A hollow steel riser carries an overhanging beam on a moving carriage. This piece closes one of its long sides, and the same piece must serve front and back: 40 a year.

It stands between two end walls 380 mm apart and between a foot bar and a top plate 300 mm apart, and is welded to all four. Datum: middle of its lower edge, seen from outside. At the front, a cable bracket is held by two M10 screws at x = -120 and -40, 162 mm up. At the back, an oil pump uses x = -40 and 120 at the same height.

Leads and oil tubes enter at x = -100, 252 mm up. The largest item to pass is a 27 mm plug, and the edge gets a 2 mm rubber lining. The beam tips the riser lengthwise with 17 kN·m; assume that the two sides take it alone.

One drawing for both sides means holes for both jobs. I put four M10 threads in a row, 80 mm apart and symmetrical about the middle, and each wall uses two of them.

The wall is S235 plate, 380 × 300 × 15 mm, cut to outline with its slot. It welds readily to its neighbours, and 15 mm gives the M10 screws enough thread without nuts inside the closed riser.

The slot is 78 × 34 mm with round ends. Lined, it leaves 30 mm of height, so the 27 mm plug passes, and the leads lie side by side.

The slot is also the weakest section. Each wall takes 8.5 kN·m there, on a second moment of about 53 × 10⁶ mm⁴ with 216 mm to the far edge: 34 MPa. Strength is ample, and the thickness serves threads and stiffness.

The model, in CadQuery:

```python
"""Riser side wall."""

import cadquery as cq

GRIND = 0.5  # comes off seats and running faces after welding and straightening; ground, as the long weldments are larger than mill and router
FOOT = (270, 220, 30)
FOOT_Z = 75
TRACK_L, END_T = 2000, 20
TUBE = (TRACK_L - 4 * END_T, 100, 200, 5)  # length, width, height, wall
FRAME_Z = FOOT_Z + FOOT[2]
RAIL_L = 1950
FRAME_SEAT = (RAIL_L, 90, 20 - GRIND)  # its two full-length welds lie over the webs of the tube
SEAT1_Z = FRAME_Z + TUBE[2] + FRAME_SEAT[2]
RAIL45 = dict(w=45, h=38, waist=33, pitch=52.5, holes=37, hole=14, head=20, sink=17, top=60, gap=8, wide=120, body=86, flange=22, long=188, steel=140, bolts=(80, 100), thread=12)
CARRIAGE, CARRIAGE_Z = (580, 864, 30 - 2 * GRIND), SEAT1_Z + RAIL45["top"]
RISER_Z = CARRIAGE_Z + CARRIAGE[2]
RISER_FOOT = (580, 90, 20 - GRIND)
RISER_H = 300
RISER_T = 15
RISER_L = 380
RISER_HOLES, RISER_HOLE_Z = (-120, -40, 40, 120), 595
RISER_SLOT, RISER_SLOT_X = (78, 34), -100  # cable way behind the chain
WALL_Z = RISER_Z + RISER_FOOT[2]
LARGE_CHAIN = dict(pitch=105, h=80, w=160, r=200)
CHAIN_LIFT = 1
TROUGH_T = 3
TROUGH1_Z = 242
TOW_ARM_Z = TROUGH1_Z + TROUGH_T + 2 * LARGE_CHAIN["r"] - CHAIN_LIFT
CHAIN1_TOP = TOW_ARM_Z + CHAIN_LIFT + LARGE_CHAIN["h"] / 2

wall = (
    cq.Workplane("XY")
    .box(RISER_L, RISER_H, RISER_T, centered=(True, False, False))
    .faces(">Z")
    .workplane(origin=(0, 0, 0))
    .pushPoints([(RISER_SLOT_X, CHAIN1_TOP - WALL_Z)])
    .slot2D(*RISER_SLOT)
    .cutThruAll()
    .pushPoints([(x, RISER_HOLE_Z - WALL_Z) for x in RISER_HOLES])
    .hole(10)
)

result = wall
```
